Two blocks, one above the other, hold the rods and screw of a plate washer's lift. The column ties them together at the back and keeps the screw's nut from turning. Origin: the deck, under the screw.

- Both blocks end in one plane, 21 behind the screw. The lower fills z = 0 to 22, the upper z = 143 to 157.
- They have M4 threads at x = ±25, z = 11 and z = 150.
- The nut's block has a tail 22 wide that reaches 7 behind that plane. It travels between z = 40.5 and 113, edges included, and turns with up to 0.11 N m.
- A carrier that runs into the lowered head can push the upper block sideways with 45 N.
- A ridge 6 high stands on the deck, 9.5 behind the plane.
- 300 a year; damp air.

A plate does both jobs: 6061, 7.94 thick and 74 wide, milled to outline and anodised. It fits in front of the ridge with 1.5 to spare.

A slot 22.4 wide guides the tail with 0.2 at each side, over 7 of the thickness. The nut's 0.11 N m at 24.5 from the screw presses on the slot's edge with only 4.5 N. The slot runs from z = 34 to 129 with corners of 5, so it has its full width from 39 to 124 and the tail never meets a corner.

Beside the slot stand two legs of 25.8. Sideways, 45 N over the 139 between the screw rows gives 45 x 139 / 50 = 125 N at each side's screws, which M4 takes.

The lower edge stops 0.5 above the deck, so the plate seats on the two blocks alone.

CAD program (FreeCAD, mm):

```python
"""Lift column, drawn flat: x runs across, y up from the deck, and z to the rear from the blocks' plane, 21 behind the screw.

LIFT_SLIDE_Z and LIFT_TOP_Z are heights above the bench, which lies 78 below the deck.
"""

import FreeCAD as App
import Part
from FreeCAD import Vector

CLEAR = {3: 3.4, 4: 4.5, 5: 5.5}                    # clearance holes
DECK = 78
STROKE = 60
BUFFER_T = 2
LIFT_W = 74
LIFT_FOOT_H = 22
LIFT_TOP_H = 14
BUSHING_L = 57
LIFT_SLIDE_Z = DECK + LIFT_FOOT_H + BUFFER_T + STROKE
LIFT_TOP_Z = LIFT_SLIDE_Z + BUSHING_L + BUFFER_T
NUT_BLOCK_W = 22
TAIL_PLAY = 0.4
COLUMN_T, COLUMN_X, COLUMN_H = 7.94, 25, LIFT_TOP_Z + LIFT_TOP_H - DECK
COLUMN_SCREWS = [(s * COLUMN_X, z) for s in (-1, 1) for z in (LIFT_FOOT_H / 2, LIFT_TOP_Z + LIFT_TOP_H / 2 - DECK)]

Z = Vector(0, 0, 1)


def panel(x0, x1, y0, y1, r):
    """A rectangle by its limits, with corners of radius r."""
    return Part.Face(Part.Wire([
        Part.makeLine(Vector(x0 + r, y0, 0), Vector(x1 - r, y0, 0)),
        Part.makeCircle(r, Vector(x1 - r, y0 + r, 0), Z, 270, 360),
        Part.makeLine(Vector(x1, y0 + r, 0), Vector(x1, y1 - r, 0)),
        Part.makeCircle(r, Vector(x1 - r, y1 - r, 0), Z, 0, 90),
        Part.makeLine(Vector(x1 - r, y1, 0), Vector(x0 + r, y1, 0)),
        Part.makeCircle(r, Vector(x0 + r, y1 - r, 0), Z, 90, 180),
        Part.makeLine(Vector(x0, y1 - r, 0), Vector(x0, y0 + r, 0)),
        Part.makeCircle(r, Vector(x0 + r, y0 + r, 0), Z, 180, 270),
    ]))


def column_slot():
    """It guides the tail of the nut's block."""
    half = (NUT_BLOCK_W + TAIL_PLAY) / 2
    return panel(-half, half, 34, COLUMN_H - 28, 5)


def column_outline():
    return panel(-LIFT_W / 2, LIFT_W / 2, 0.5, COLUMN_H, 3).cut(column_slot())


column = column_outline().extrude(Z * COLUMN_T)
holes = [Part.makeCylinder(CLEAR[4] / 2, COLUMN_T, Vector(x, y, 0)) for x, y in COLUMN_SCREWS]

result = column.cut(holes)
Part.show(result)
```
